This is the front left upright in the welded frame of a wheeled robot cabinet, 200 a year; it stands on a steel base plate and carries one corner of a steel arm plate that slopes at 45°, rising to the rear, with its underside 779 mm above the base over the post's middle. Measured up from the base, a 40 mm square cross rail meets its inner side at 730 mm; its front face takes the side shell with M4 screws at 55 and 685 mm, the front panel with M4 at 35 and 705 mm, and a lamp board with M3 at 295 and 595 mm, 10 mm inward of the middle; a hose clamp needs an M4 screw on the outer side at 635 mm. The arm loads the post with up to 1,600 N along its length, indoors.

The load is small: a 40 × 40 × 4 mm square tube has 555 mm² of section, so 1,600 N gives 2.9 MPa. What sets the wall is the row of screws. In 4 mm of steel an M4 thread has 5.7 turns, so shell, panel and hose clamp screw straight into the post, with no nuts to hold inside a closed tube. S235 welds readily to base, rail and arm plate.

The tube is sawn square at the foot and at 45° at the top. It is 759 mm high at the front face and 799 mm at the rear, so the arm plate lies flat on the cut and can be welded all round. The holes are tapped in a jig. Each shell fixing has three M4 threads 20 mm apart: the middle one takes the shell, and one outer one the panel. The post is painted with the frame.

CAD program (build123d, mm):

```python
"""Front post left."""

from dataclasses import dataclass
from build123d import *

SHOULDER = (0, -278, 1216)  # where axes 1 and 2 cross
TILT = 45  # axis 1 stands square on the cabinet's slope
FLANGE_T = 3
END_TURNS = 4
BRAKE_FLANGE = 2.5
READER_GAP = 9
READER_T = 2
CARRIER_T = 4
PAD_T = 0.5
POWER_DRIVER = (72, 62)
WAVE_ROOM = 1
TUBE_FLOAT = 1


@dataclass(frozen=True)
class Drive:
    """One size of joint drive. Its z = 0 is the seat in the link, and +z points to the output."""

    size: int  # of the hat-type strain wave reducer, high-torque series
    ring: tuple  # crossed roller bearing: outside, raceway, bore, width
    fixed: tuple  # bolt circle, count, thread, screw length
    spline: tuple  # circular spline: outside, width; flexspline: outside, bore of its rim
    output: tuple  # bolt circle, screw length, metal under the heads, count
    plate: tuple  # output plate: outside, thickness; the link's bolt circle and thread
    motor: tuple  # stator outside, stack length, rotor outside, rotor bore
    case: tuple  # motor housing: pilot, body, standoff circle
    bearing: tuple  # ISO 15 number, bore, outside, width, inner ring's outside
    seal: tuple  # lip seal on the motor's side: outside, width
    nose: tuple  # lip seal on the output's side: bore, outside, width
    cord: tuple  # O-ring under the output plate: bore, cord
    tube: tuple  # cable tube: outside, wall; the motor shaft's bore
    brake: tuple  # outside, length, N m
    rating: tuple  # motor watts; rated and peak N m at the joint; N m that the motor holds for good at standstill
    grams: tuple  # reducer, stator, rotor, brake
    driver: tuple

    rim_z = 2 * FLANGE_T
    ring_z = 3 * FLANGE_T
    heads_z = property(lambda s: s.ring_z + s.ring[3])
    spline_z = property(lambda s: s.heads_z + 0.5)
    plate_z = property(lambda s: s.spline_z + s.spline[1])
    out_z = property(lambda s: s.plate_z + s.plate[1])
    front_z = property(lambda s: FLANGE_T - s.bearing[3])
    stack_z = property(lambda s: s.front_z - 1 - END_TURNS - s.motor[1])
    wall_z = property(lambda s: s.stack_z - END_TURNS - 1)
    rear_wall = property(lambda s: max(s.bearing[3] + WAVE_ROOM + 2, 9))
    back_z = property(lambda s: s.wall_z - s.rear_wall)
    brake_z = property(lambda s: s.back_z - s.brake[1])
    reader_z = property(lambda s: s.brake_z - READER_GAP)
    carrier_z = property(lambda s: s.reader_z - READER_T - CARRIER_T)
    driver_z = property(lambda s: s.carrier_z - PAD_T)
    tail = property(lambda s: s.bearing[1] - 1)
    lead_r = property(lambda s: s.motor[0] / 2 - 3.5)
    standoff = property(lambda s: round(s.back_z - BRAKE_FLANGE - s.reader_z))
    tube_z = property(lambda s: s.out_z - 2 - TUBE_FLOAT)
    tube_l = property(lambda s: s.tube_z - s.reader_z + 1)


LARGE = Drive(25, (110, 92, 68, 21), (102, 12, 4, 40), (85, 10, 63.5, 88), (77, 25, 7.5, 16), (90, 12, 52, 6), (76, 26, 44, 28), (92, 84, 75), (6805, 25, 37, 7, 28.8),
              (32, 4), (22, 28, 4), (67, 1), (16, 1, 19), (66, 13.5, 2), (400, 87, 204, 2), (1310, 430, 150, 240), POWER_DRIVER)
SINK = (24, 4, 4, 27.5, 20, 27.5)  # how far each drive's seat lies inside its link
COLUMN = 256
FOOT_WEB = 8
FOOT_SEAT = 0.5
HOSE_ANCHOR_Z = 780
LAMP_Z = 590
LAMP_HOLES = (130, 300)
CASTER_H = 125
BASE_T = 20
DECK = CASTER_H + BASE_T
TUBE = 40
TUBE_WALL = 4
TUBE_CORNER = 5
POST_X = 75
POST_Y = (-140, 165)
RAIL_Z = 1020
PLATE_T = 12
DOOR_LUGS = (200, 620)
SHELF_LUG = 700
SEAM_Z = 1000
LUG_Z = ((200, 830), (*DOOR_LUGS, SHELF_LUG, SEAM_Z))
LUG_PITCH = 20
TRAY_HOLES = (260, 770)
CUT = Mode.SUBTRACT


def corners(w, h, at=(0, 0)):
    return sorted({(at[0] + i * w / 2, at[1] + j * h / 2) for i in (-1, 1) for j in (-1, 1)})


def outline(*points):
    """A flat face through (x, y) or (x, y, corner radius)."""
    face = Face(Wire.make_polygon([p[:2] for p in points]))
    for x, y, r in (p for p in points if len(p) > 2):
        face = face.fillet_2d(r, [face.vertices().sort_by_distance((x, y, 0))[0]])
    return face if face.normal_at().Z > 0 else -face


def section(*points):
    """Half the section of a round piece through (diameter, z), with a chamfer as third size, or a radius as fourth."""
    flat = []
    for before, p, after in zip(points[-1:] + points[:-1], points, points[1:] + points[:1]):
        a, b, c = (Vector(q[0] / 2, q[1]) for q in (before, p, after))
        flat += [(v.X, v.Y) for v in (b + (n - b).normalized() * p[2] for n in (a, c))] if len(p) == 3 else [(b.X, b.Y, *p[3:])]
    return Plane.XZ * outline(*flat)


def turned(*points):
    return Solid.revolve(section(*points), 360, Axis.Z)


def drill(d, depth, places, z=0, frame=Location(), sink=0):
    """Holes that go down from z at these places of the frame; sink is the diameter of a 90 degree countersink."""
    mouth = [(sink + 2, z + 1), (d, z - (sink - d) / 2)] if sink else [(d, z)]
    hole = turned((0, mouth[0][1]), *mouth, (d, z - depth), (0, z - depth))
    add([frame * Pos(*p) * hole for p in places], mode=CUT)


def radial(d, z, angle):
    """A frame on a round face, with its z pointing outward."""
    return Rot(0, 0, angle) * Pos(d / 2, 0, z) * Rot(0, 90, 0)


FOOT_Z = LARGE.out_z + FOOT_WEB
BASE = Pos(*SHOULDER) * Rot(TILT, 0, 0)
ARM_PLATE = BASE * Pos(0, 0, SINK[0] - COLUMN - FOOT_Z + FOOT_SEAT)  # its top face
UNDER_PLATE = (ARM_PLATE * Pos(0, 0, -PLATE_T)).position
MITRE = UNDER_PLATE.Z - UNDER_PLATE.Y  # z - y all over the arm plate's underside


def box_tube(length, mitred=False):
    """Square tube up the z axis; mitred, its top rises toward +y at 45 degrees."""
    with BuildPart() as part:
        with BuildSketch():
            RectangleRounded(TUBE, TUBE, TUBE_CORNER)
            RectangleRounded(TUBE - 2 * TUBE_WALL, TUBE - 2 * TUBE_WALL, TUBE_CORNER - TUBE_WALL, mode=CUT)
        extrude(amount=length + TUBE * mitred)
        if mitred:
            split(bisect_by=Plane((0, 0, length), z_dir=(0, -1, 1)), keep=Keep.BOTTOM)
    return part.part


POST_L = (POST_Y[0] + MITRE - DECK, RAIL_Z + TUBE / 2 - DECK)
LAMP_SCREWS = corners(*LAMP_HOLES, (0, LAMP_Z))


def post_holes(rear, side):
    """Tapped holes of a post: thread, the face's angle about the post, across, height."""
    face = 90 if rear else -90
    holes = [(4, face, 0, z + dz - DECK) for z in LUG_Z[rear] for dz in (-LUG_PITCH, 0, LUG_PITCH)]
    holes += [(4, 0, 0, z - DECK) for z in TRAY_HOLES if side > 0] + [(4, 180, 0, HOSE_ANCHOR_Z - DECK)] * (side < 0 and not rear)
    return holes + [(3, face, x - side * POST_X, z - DECK) for x, z in LAMP_SCREWS if x * side > 0 and not rear]


rear = 0
side = -1

with BuildPart() as part:
    add(box_tube(POST_L[rear], not rear))
    for thread, face, across, z in post_holes(rear, side):
        drill(thread, TUBE_WALL, [(0, across)], frame=radial(TUBE, z, face))

result = part.part
```
